An upright beam stands against the side of a toy robot's frame beam, and this piece joins the two through a pair of holes in line. Both beams are 7.8 mm thick, with a 4.9 mm hole counterbored 6.2 mm wide and 0.8 mm deep on either face; measured from the joint plane, each beam's near face is at 0.1 mm and its far face at 7.9 mm. Up to 3 N hangs on four such joints when a child lifts the robot by its top, the child must be able to push each joint together and pull it apart by hand, indoors and often, and 200,000 pieces are needed a year.

The joint has to hold without tools and still come apart, so both ends snap. Acetal suits repeated springing. A 6 mm collar, 0.8 mm to each side of the joint plane, sits in the two near counterbores and sets the depth.

The 4.8 mm shanks end in lips 5.5 mm across, which open into the far counterbores. Each lip must spring in by 0.3 mm to pass the 4.9 mm hole. A 3.2 mm bore and a slit 1 mm wide and 6.9 mm long leave two thin halves that can do this: 3 x 0.3 x 1.0 / 6.45² is about 2% strain. The lips slope at 45° both ways, so a pull also frees them.

The pin is moulded lying in the parting, with a core pin from each end for the bore.

The part in FreeCAD (millimetres):

```python
"""Pin."""

import FreeCAD as App
import Part
from FreeCAD import Vector

CBORE_H = 0.8
SLIT_W = 1
PIN_D = 4.8
PIN_BORE = 3.2
PIN_L = 7.9  # from the middle of the collar
PIN_COLLAR_D = 6
PIN_LIP_D = 5.5
PIN_LIP_RAMP = 0.45  # 45 degrees each way, so that the pin also pulls out
PIN_SLIT_L = 6.9


def pin_end():
    """Collar, shank and two lips that snap into a beam's hole. The lips fade out toward the slit, so that closed they are round."""
    foot = PIN_D / 2 - PIN_LIP_RAMP
    lip = Part.makeCone(foot, PIN_D / 2, PIN_LIP_RAMP, Vector(0, 0, PIN_L - 2 * PIN_LIP_RAMP))
    lip = lip.fuse(Part.makeCone(PIN_D / 2, foot, PIN_LIP_RAMP, Vector(0, 0, PIN_L - PIN_LIP_RAMP)))
    shift = (PIN_LIP_D - PIN_D) / 2

    piece = Part.makeCylinder(PIN_COLLAR_D / 2, CBORE_H)
    piece = piece.fuse(Part.makeCylinder(PIN_D / 2, PIN_L))
    for x in (-shift, shift):
        piece = piece.fuse(lip.translated(Vector(x, 0, 0)))
    piece = piece.removeSplitter()
    piece = piece.cut(Part.makeCylinder(PIN_BORE / 2, PIN_L + 2, Vector(0, 0, -1)))
    slit = Part.makeBox(SLIT_W, PIN_COLLAR_D, PIN_SLIT_L + 1,
                        Vector(-SLIT_W / 2, -PIN_COLLAR_D / 2, PIN_L - PIN_SLIT_L))
    return piece.cut(slit)


piece = pin_end()
piece = piece.fuse(piece.mirror(Vector(0, 0, 0), Vector(0, 0, 1))).removeSplitter()

result = piece
Part.show(result)
```
